Needed: the pivot between a breaker's cradle and the pair of toggle links that hang from it, one link on each face.

- Cradle: hardened steel, 3.04 mm thick, with a 5.1 mm hole. It must turn freely on the pivot.
- Links: 1.21 mm steel with 4.1 mm holes. At their other ends they are held 3.3 mm apart, inner face to inner face, and they should stay parallel.
- The two links must swing as one.
- On each side, the coils of a tension spring sweep past, 3.6 mm from the cradle's centre plane. Nothing may touch them.

The toggle pushes up to 800 N through this joint as it snaps, shared by the two links. It is greased, works 5,000 times and is never taken apart. The breaker sells 60,000 a year and has one such joint.

The links should move together while the cradle turns between them, so the pivot is fixed to the links and loose in the cradle. A shouldered rivet does this in one piece.

The shoulder is 5 mm in diameter and 3.3 mm long. It keeps the links parallel and gives the 3.04 mm cradle 0.26 mm of end play, so closing the rivet cannot pinch it. Tenons of 4 mm pass through the links and are riveted over.

At 800 N each tenon carries 400 N, or 32 MPa in shear. The cradle's hole sees 800/(5 × 3.04) = 53 MPa. Both are low, so a headed bolt steel will do without hardening.

The springs decide the heads. The links' outer faces lie 2.86 mm from the centre and the coils pass at 3.6 mm, so I keep the heads to 0.5 mm thick and 5.6 mm across. That leaves 0.24 mm with the links centred on the cradle, and 0.11 mm when the end play lets them shift 0.13 mm to one side.

CAD program (OpenSCAD, mm):

```openscad
// Elbow rivet.

$fn = 96;

STRIP = 1.21;
PIN = 5;
TENON = 4;
UPPER_X = 1.65;

// A pin's end, from its shoulder through a plate to the riveted head.
function tenon(shoulder, grip, head) =
    let (face = shoulder + grip)
    [
        [PIN / 2, shoulder],
        [TENON / 2, shoulder],
        [TENON / 2, face],
        [2.8, face],
        [2.8, face + head],
        [0, face + head]
    ];

function both_ends(half) = concat(
    [for (i = [len(half) - 1 : -1 : 0]) [half[i][0], -half[i][1]]],
    half
);

profile = both_ends(tenon(UPPER_X, STRIP, 0.5));

rotate_extrude()
    polygon(profile);
```
